The first link of a prosthetic little finger is also its motor housing. Origin on the knuckle axis, z along the finger, y to its back; the link's own axis is at y = 14.

- Bracket face at z = 3.2, with M2 threads at x = ±3.8, y = 4.2; it supports the link back to y = 21.3.
- Gear motor: 10 mm across, ending at z = 34.7.
- Middle joint axis at z = 34. The fingertip's cheeks stand outside x = ±5.8 and have 4.4 mm bores. They are of glass-filled nylon. When the joint is open, the fingertip is still bent 2° forward, and its back rests on the link 2.6 mm above the joint.
- Tendon: doubled 0.7 mm cord along the front of the motor, to a roller 4.3 mm wide on a 1 mm pin, 7.2 mm in front of the joint and 8.5 mm below it.
- A return spring, 2.8 mm across, hooks in at the back, 18 mm below the joint.
- A flat lead, 1.2 mm wide, comes up through the bracket at x = -4.3, y = 11 and passes the motor.

Worst load: 314 N backwards at z = 23.7. The joint runs dry in sweat. 300 a year.

The motor reaches past the joint, so no axle can cross. Two 4.2 mm trunnions stand on the outside instead, in one piece with the tube. Sweat does not corrode bare titanium, but as a dry bearing surface it wears badly, and the glass in the cheeks scours it. As drawn the trunnions are bare: before the joint is run they need a hard coating, such as 3 µm of titanium nitride, for which the 0.2 mm of play in the bores leaves room.

The tube is turned, tapering from 13.4 to 12.8 mm round a 10.1 mm bore, then milled at both ends. Keyways along the bore take cord, lead and spring hook; the thinnest wall left is about 0.4 mm, outside the cord.

The load tips the flange about its rear edge: 314 × 20.5 / 17.1 = 376 N on two screws. The 2 mm flange under each bends with 6 × 188 × 2.7 / (5.6 × 2²) = 136 MPa, half of what grade 2 yields at.

Lugs hold the roller, a slot at the back frees the spring, and the cord enters over a flare of 5 mm radius.

The model, in CadQuery:

```python
"""Little finger tube.

The origin is on the tube's own axis, level with the knuckle: y = 0 here is y = 14 from the knuckle axis; x and z are the same.
The thumb's sizes and branches belong to a sister part and are not used here.
"""

import math
import cadquery as cq


def polar(r, angle, centre=(0, 0)):
    return centre[0] + r * math.cos(math.radians(angle)), centre[1] + r * math.sin(math.radians(angle))


def turned(point, angle):
    return polar(math.hypot(*point), math.degrees(math.atan2(point[1], point[0])) + angle)


SHORT = 34
OFFSET = 14  # the tube's axis behind the knuckle
MIDDLE_OPEN = 2
DECK = 3.2
DECK_W = 14.6
LEAD_ANGLE = 215
FLANGE_FRONT, FLANGE_TOP, FLANGE_SEAT, FLANGE_SCREW, SADDLE_W, SEAT_WALL = 1.6, 8.3, 5.2, (3.8, 4.2), 3.4, -7.1
FINGER_CONE, TUBE_BORE, TUBE_FILLET = (6.7, 6.4), 10.1, 1  # radii at root and head
FLANGE_R, HEAD = 13.9, 10  # the turned blank
HEAD_FLAT, HEAD_FLAT_FROM, EAR_R, EAR_FRONT, EAR_FOOT, EAR_FILLET = 5.65, 10.3, 5.5, 4.4, 7, 2.2
TRUNNION_D, TRUNNION_END = 4.2, 7.35
ROLLER_AT = (-7.2, -8.5)
ROLLER_LUG_R = 1.5
ROLLER_LUG_X = 3.9
TENDON_SLOT, SPRING_SLOT, SPRING_SLOT_FROM, HOOK_AT, HOOK_HOLE = 4.6, 3.2, 16.5, 18, 1
TENDON_WAY = (1.8, 5.95)
LEAD_KEYWAY = (1.4, 5.5)
HOOK_WAY = (1.2, 5.55)
FAIRLEAD_R, FAIRLEAD_H, FAIRLEAD_W, FAIRLEAD_CORNER = 5, 2.7, 2.8, 1  # the tendon's way flares out at the tube's foot
PIN_D = 1
HUB_HEEL = 2.6  # so far above the joint the fingertip's back stands on two heels of the tube when the joint is open


def box(x0, x1, y0, y1, z0, z1):
    return cq.Workplane("XY", origin=(x0, y0, z0)).box(x1 - x0, y1 - y0, z1 - z0, centered=False)


def keyway(size, angle):
    return cq.Workplane("XY").box(size[1], size[0], 60, centered=(False, True, False)).rotate((0, 0, 0), (0, 0, 1), angle)


FAIRLEAD_CENTRE = (-TENDON_WAY[1] - FAIRLEAD_R - 0.02, DECK + FAIRLEAD_H)


def fairlead():
    """The flare that the tendon slides over, with round corners."""
    r, half = FAIRLEAD_R + FAIRLEAD_CORNER, FAIRLEAD_W / 2 - FAIRLEAD_CORNER
    foot, back = DECK - 1.5, FAIRLEAD_CENTRE[0] + r + 0.5
    angle = math.degrees(math.asin((foot - FAIRLEAD_CENTRE[1]) / r))
    core = (
        cq.Workplane("YZ", origin=(-half, 0, 0))
        .moveTo(*polar(r, angle, FAIRLEAD_CENTRE))
        .lineTo(back, foot)
        .lineTo(back, FAIRLEAD_CENTRE[1])
        .lineTo(*polar(r, 0, FAIRLEAD_CENTRE))
        .threePointArc(polar(r, angle / 2, FAIRLEAD_CENTRE), polar(r, angle, FAIRLEAD_CENTRE))
        .close()
        .extrude(2 * half)
    )
    return core.union(core.shell(FAIRLEAD_CORNER))


length = SHORT
cone, front, roller_z = FINGER_CONE, FLANGE_FRONT - OFFSET, length + ROLLER_AT[1]
heel = [(y, length + z) for y, z in [turned((reach, HUB_HEEL - 0.05), MIDDLE_OPEN) for reach in (4, 7.8)]]

body = (
    cq.Workplane("XZ")
    .polyline([
        (0, length + EAR_R), (cone[1], length + EAR_R), (cone[1], length - HEAD),
        (cone[0], FLANGE_TOP), (FLANGE_R, FLANGE_TOP), (FLANGE_R, DECK), (0, DECK),
    ])
    .close()
    .revolve(360, (0, 0), (0, 1))
    .edges("%CIRCLE")
    .edges(cq.selectors.RadiusNthSelector(1))
    .fillet(TUBE_FILLET)
)

# the flange
flange = (
    cq.Workplane("XY")
    .moveTo(-DECK_W / 2, 0)
    .lineTo(-DECK_W / 2, front)
    .lineTo(DECK_W / 2, front)
    .lineTo(DECK_W / 2, 0)
    .threePointArc((0, DECK_W / 2), (-DECK_W / 2, 0))
    .close()
    .extrude(60)
    .edges("|Z and <Y")
    .fillet(2.5)
)
saddle = (
    cq.Workplane("YZ", origin=(-9, 0, 0))
    .polyline([(front - 1, FLANGE_SEAT + 0.2), (-cone[0] - 1.2, FLANGE_TOP), (-cone[0] - 1.2, 12), (front - 1, 12)])
    .close()
    .extrude(18)
)
seat = box(SADDLE_W / 2, 9, front - 1, SEAT_WALL, FLANGE_SEAT, 12).edges("|X and >Y and <Z").fillet(0.8)
body = body.intersect(flange).cut(saddle).cut(seat).cut(seat.mirror("YZ"))

# the ears that the tip turns on
ears = (
    cq.Workplane("YZ", origin=(-9, 0, 0))
    .polyline([(-15, 0), (-15, length - EAR_FOOT), (-EAR_FRONT, length - EAR_FOOT), (-EAR_FRONT, length), *heel, (7.6, 0)])
    .close()
    .extrude(18)
    .edges(cq.selectors.NearestToPointSelector((0, -EAR_FRONT, length - EAR_FOOT)))
    .fillet(EAR_FILLET)
    .union(cq.Workplane("YZ", origin=(-9, 0, length)).circle(EAR_R).extrude(18))
    .cut(box(-9, 9, -8, -EAR_FRONT, length - 4, length + 4))
)
head_flat = box(HEAD_FLAT, 9, -8, 8, length - HEAD_FLAT_FROM, length + 8)
body = body.intersect(ears).cut(head_flat).cut(head_flat.mirror("YZ"))
body = body.union(cq.Workplane("YZ", origin=(-TRUNNION_END, 0, length)).circle(TRUNNION_D / 2).extrude(2 * TRUNNION_END))

# lugs for the roller
body = body.union(
    cq.Workplane("YZ", origin=(-ROLLER_LUG_X, ROLLER_AT[0] / 2, roller_z))
    .slot2D(-ROLLER_AT[0] + 2 * ROLLER_LUG_R, 2 * ROLLER_LUG_R)
    .extrude(2 * ROLLER_LUG_X)
)
body = body.cut(box(-TENDON_SLOT / 2, TENDON_SLOT / 2, -12, 0, length - HEAD - 0.3, length + 8))

# the spring's hook goes in at the slot, under the bridge beside the motor, and out at the hole
body = body.cut(
    box(-SPRING_SLOT / 2, SPRING_SLOT / 2, 0, 12, length - SPRING_SLOT_FROM, length + 10).edges("|Y").fillet(1.3)
)
body = body.cut(fairlead())
body = body.cut(cq.Workplane("XY").circle(TUBE_BORE / 2).extrude(60))
for size, angle in ((LEAD_KEYWAY, LEAD_ANGLE), (TENDON_WAY, 270), (HOOK_WAY, 90)):
    body = body.cut(keyway(size, angle))

screws = (
    cq.Workplane("XY", origin=(0, FLANGE_SCREW[1] - OFFSET, DECK))
    .pushPoints([(-FLANGE_SCREW[0], 0), (FLANGE_SCREW[0], 0)])
    .circle(2.2 / 2)
    .extrude(FLANGE_SEAT - DECK)
)
pin = cq.Workplane("YZ", origin=(-ROLLER_LUG_X, ROLLER_AT[0], roller_z)).circle(PIN_D / 2).extrude(2 * ROLLER_LUG_X)
hook = cq.Workplane("XZ", origin=(0, cone[1] + 0.1, length - HOOK_AT)).circle(HOOK_HOLE / 2).extrude(2)

result = body.cut(screws).cut(pin).cut(hook)
```
